Design the pipe that takes hot R134a from a chiller's compressor to a fixed tee. The compressor stands on rubber mounts: allow for 1 mm of movement in any direction, at running speed, for the life of the unit.

Datum: the bench under the middle of the cabinet's rear, x right seen from behind, y forward, z up.

- Compressor stub: mouth at x −106, y 314, z 100, facing up.
- Tee: mouth at x −85, y 365, z 266, facing forward.
- Both have sockets for 6 mm tube, for brazing: the stub's is 9 mm deep, the tee's 8 mm.

The compressor's top is at z 204. A valve coil hangs above it down to z 254. The fan's frame runs from y 349 to 400. It is a cylinder of 172 mm diameter about x 0, z 156, cut flat at x −75, so above z 198 its side curves away from the pipe.

The circuit cuts out at 22 bar and is tested at 30 bar. Volume: 2,000 a year.

The ends are only about 175 mm apart, and a direct pipe would be stiff. Bending stress for a given movement falls with the square of a leg's length, so I lengthen the pipe to about 447 mm.

It rises from the stub to z 224, between compressor and coil, and makes a level loop there with legs of 59, 78 and 142 mm. Then it climbs beside the fan and turns back into the tee. With long legs along x, y and z, every direction of movement finds one to bend. I expect about 46 MPa per millimetre of movement, still to be tested on a running unit.

Soft copper bends cold and brazes easily. The tube is 6 mm with a 0.95 mm wall, and at 30 bar it sees only 3 × 4.1 / (2 × 0.95) = 6.5 MPa. All five bends have a 12 mm radius, two diameters, so one bender tool makes the piece.

The part in build123d (millimetres):

```python
"""Discharge line."""

from math import cos, radians
from build123d import *

SKIN, FRAME, PLATE = 1, 1.5, 3  # sheet of covers, chassis and brackets, bent at a radius of one thickness
REAR_IN = SKIN + FRAME
KEYHOLE_X = -64
KEYHOLE_Z = (124, 197)
FOAM = 6
FLANGE_T = 4
DRAIN_BACK = 1.5
DRAIN_Y = REAR_IN + FLANGE_T + DRAIN_BACK + PLATE  # inner face of the drain bracket
SUCTION_AT = (-52, 148, 165)
DISCHARGE_AT = (-106, 314, 100)
TUBE_PITCH, TUBES, CONDENSER_AT, TUBE_END = 30, 16, (455, 153.5), 94
ROW_PITCH = TUBE_PITCH * cos(radians(30))
TUBE_AT = [(CONDENSER_AT[0] + (i % 2 - 0.5) * ROW_PITCH, CONDENSER_AT[1] + ((TUBES - 1) / 2 - i) * TUBE_PITCH / 2) for i in range(TUBES)]
EVAP_AT = (KEYHOLE_X, sum(KEYHOLE_Z) / 2)
EVAP_DEPTH = 30
EVAP_PITCH = (32, 107)
EVAP_STUBS = (18, 14)
EVAP_FACE = DRAIN_Y + FOAM + EVAP_DEPTH
(COOLANT_X, FEED_X), (LOW_Z, HIGH_Z) = ((middle - pitch / 2, middle + pitch / 2) for middle, pitch in zip(EVAP_AT, EVAP_PITCH))
ACCUMULATOR_AT = (18, 44)
ACCUMULATOR_Z = 155
ACCUMULATOR_IN, ACCUMULATOR_OUT = ((ACCUMULATOR_AT[0], ACCUMULATOR_AT[1] + side * 13) for side in (1, -1))
TUBE = 8
FINE_TUBE = 6
TUBE_WALL = 0.95
LAP = 8
TEE_ARM = 15
TEE_SEAT = TEE_ARM - LAP
GAS_Z, LIQUID_Z, LOOP_Z, LANE_X = TUBE_AT[0][1], TUBE_AT[-1][1], 224, 110
TEE_1, TEE_2 = (-85, 350, GAS_Z), (FEED_X, EVAP_FACE + EVAP_STUBS[0] + TEE_SEAT, LOW_Z)
VALVE_L = 70
VALVE_Y = TEE_1[1] - TEE_SEAT - VALVE_L / 2
CAPILLARY_PITCH = 2.4
CAPILLARY_TURNS = 12
DRIER_AT = (48, TEE_2[1] + CAPILLARY_TURNS * CAPILLARY_PITCH, LIQUID_Z)
DRIER_L = 84
LINES = {  # diameter, bend radius, corners; discharge and suction are looped, so that the compressor can move
    "discharge": (FINE_TUBE, 12, [(*DISCHARGE_AT[:2], DISCHARGE_AT[2] - LAP), (*DISCHARGE_AT[:2], LOOP_Z), (DISCHARGE_AT[0], 255, LOOP_Z),
                                  (-28, 255, LOOP_Z), (TEE_1[0], 385, LOOP_Z), (TEE_1[0], 385, GAS_Z), (TEE_1[0], TEE_1[1] + TEE_SEAT, GAS_Z)]),
    "hot gas": (TUBE, 12, [(TUBE_END - LAP, *TUBE_AT[0]), (LANE_X, *TUBE_AT[0]), (LANE_X, *TEE_1[1:]), (TEE_1[0] + TEE_SEAT, *TEE_1[1:])]),
    "liquid": (TUBE, 12, [(TUBE_END - LAP, *TUBE_AT[-1]), (LANE_X, *TUBE_AT[-1]), (LANE_X, *DRIER_AT[1:]),
                          (DRIER_AT[0] + DRIER_L / 2 - LAP, *DRIER_AT[1:])]),
    "bypass": (FINE_TUBE, 12, [(TEE_1[0], VALVE_Y - VALVE_L / 2 + LAP, GAS_Z), (TEE_1[0], 150, GAS_Z), (FEED_X, 98, GAS_Z), (FEED_X, 98, 190),
                               (*TEE_2[:2], 160), (*TEE_2[:2], LOW_Z + TEE_SEAT)]),
    "evaporator": (TUBE, 16, [(FEED_X, EVAP_FACE + EVAP_STUBS[1] - LAP, HIGH_Z), (FEED_X, 92, HIGH_Z), (*ACCUMULATOR_IN, HIGH_Z),
                              (*ACCUMULATOR_IN, ACCUMULATOR_Z - LAP)]),
    "suction": (TUBE, 16, [(*ACCUMULATOR_OUT, ACCUMULATOR_Z - LAP), (*ACCUMULATOR_OUT, 252), (60, 96, 252), (60, 96, 145),
                           (SUCTION_AT[0], 116, SUCTION_AT[2]), (SUCTION_AT[0], SUCTION_AT[1] + LAP, SUCTION_AT[2])]),
}
CUT = Mode.SUBTRACT


def pipe(path, d, bore):
    with BuildPart() as piece:
        with BuildSketch(Plane(path @ 0, z_dir=path % 0)):
            Circle(d / 2)
            Circle(bore / 2, mode=CUT)
        sweep(path=path)
    return piece.part


def route(corners, radius):
    with BuildLine() as path:
        FilletPolyline(*corners, radius=radius) if len(corners) > 2 else Line(*corners)
    return path.wire()


name = "discharge"

d, radius, corners = LINES[name]

result = pipe(route(corners, radius), d, d - 2 * TUBE_WALL)
```
